- Covers the heel of the right palm in a powered training glove, and helps to hold a thumb drive on the hand.
- Datum: the plane between back and palm; X toward the little finger, Y toward the fingertips.
- Sewn to the back panel on the thumb's side, at X -25.5 (Y -50.5), -35 (Y -25) and -42 (Y -3).
- The palm lies 19.5 mm below the plane at the wrist and 26 mm at Y 2.
- An elastic cuff is sewn on at Y -50.5, and the thumb's web at Y 2 from the thumb's side to X -22, with the thumb's gusset beside it.
- The wrist must open flat: a tab from the little finger's side closes over this panel between X -8 and 15, with hook tape on its inner face from X -7.7 to 14.7. The wearer sets it to the wrist.
- The thumb drive's base is sewn to the thumb-side curve and pulls outward with up to about 60 N.
- Against sweaty skin, washed often; 20,000 a year.

The panel has to follow a palm that deepens by 6.5 mm from wrist to web, and flat cloth would pucker there. I press faced neoprene hot over a pad of that shape and trim it. It is 1.5 mm thick.

The curve on the thumb's side widens from 16 mm at the wrist to about 32 mm at the front, as the ball of the thumb does. It gives the drive's base a smooth seat.

A 60 N pull would stretch plain neoprene and let the drive rock, so the cloth has a woven layer that doesn't give. Its outer face is looped, and the tab's hook tape grips it anywhere.

The tab's hooks reach X 14.7. If the panel ended at X 15, level with the far side of the lap, a thicker wrist that sets the tab more than 0.3 mm looser would get them on bare skin. I run the panel on to X 25, which gives the tab 33 mm of cloth under it and keeps the hooks covered up to 10 mm looser. Beyond that edge the palm stays open until the tab is closed, so a clenched hand can be laid in.

The part in CadQuery (millimetres):

```python
"""Palm panel."""

import math
import cadquery as cq

FABRIC_T = 1.5
GLOVE_FRONT = 57
BACK_ROWS = [(-50.5, -25.5, 34.5), (-43, -28.7, 35.3), (-25, -35, 40), (-3, -42, 46), (10, -51.5, 49),
             (22, -57.5, 52.5), (33, -58, 55.2), (43, -53.5, 55.5),
             (50, -48.3, 55.5), (GLOVE_FRONT, -47.7, 55.5)]
PALM_END, PALM_DEPTH, PALM_R = 2, (19.5, 26), 16
PALM_EDGE = 25  # the panel runs on under the tab, so that its hooks stay off the skin when it is set up to 10 mm looser


def back_row(y):
    """A row of the glove at any Y, on a smooth curve through the given ones."""
    y = min(max(y, BACK_ROWS[0][0]), GLOVE_FRONT)
    k = max(i for i, row in enumerate(BACK_ROWS[:-1]) if row[0] <= y)
    before, a, b, after = (BACK_ROWS[min(max(i, 0), len(BACK_ROWS) - 1)] for i in range(k - 1, k + 3))
    span = b[0] - a[0]
    t = (y - a[0]) / span
    slope = lambda p, q, i: (q[i] - p[i]) / (q[0] - p[0]) * span
    return [(1 - t) ** 2 * ((1 + 2 * t) * a[i] + t * slope(before, b, i)) + t**2 * ((3 - 2 * t) * b[i] + (t - 1) * slope(a, after, i))
            for i in (1, 2)]


def palm_height(y):
    share = (min(max(y, BACK_ROWS[1][0]), BACK_ROWS[5][0]) - BACK_ROWS[1][0]) / (PALM_END - BACK_ROWS[1][0])
    return PALM_DEPTH[0] + (PALM_DEPTH[1] - PALM_DEPTH[0]) * share


def hand_form(wall):
    """The hand's palm, less a wall; it runs past both ends of the panel."""
    y0, y1, step = BACK_ROWS[0][0], PALM_END, 5
    sections = []
    for y in (y0 + k * step for k in range(-2, round((y1 - y0) / step) + 3)):
        left, right = back_row(y)
        inset = [wall * math.hypot(1, b - a) for a, b in zip(back_row(y - 0.5), back_row(y + 0.5))]
        height = palm_height(y) - wall
        r = PALM_R + 2.5 * (palm_height(y) - PALM_DEPTH[0])
        section = (
            cq.Workplane("XZ", origin=(0, y, 0))
            .moveTo(left + inset[0], 0)
            .ellipseArc(r - inset[0], height, 180, 270)
            .lineTo(right - r, -height)
            .ellipseArc(r - inset[1], height, 270, 360)
            .close()
        )
        sections.append(section.val())
    return cq.Workplane(obj=cq.Solid.makeLoft(sections))


trim = (
    cq.Workplane("XY", origin=(-100, BACK_ROWS[0][0], -50))
    .box(PALM_EDGE + 100, PALM_END - BACK_ROWS[0][0], 100, centered=False)
)

result = hand_form(0).intersect(trim).cut(hand_form(FABRIC_T))
```
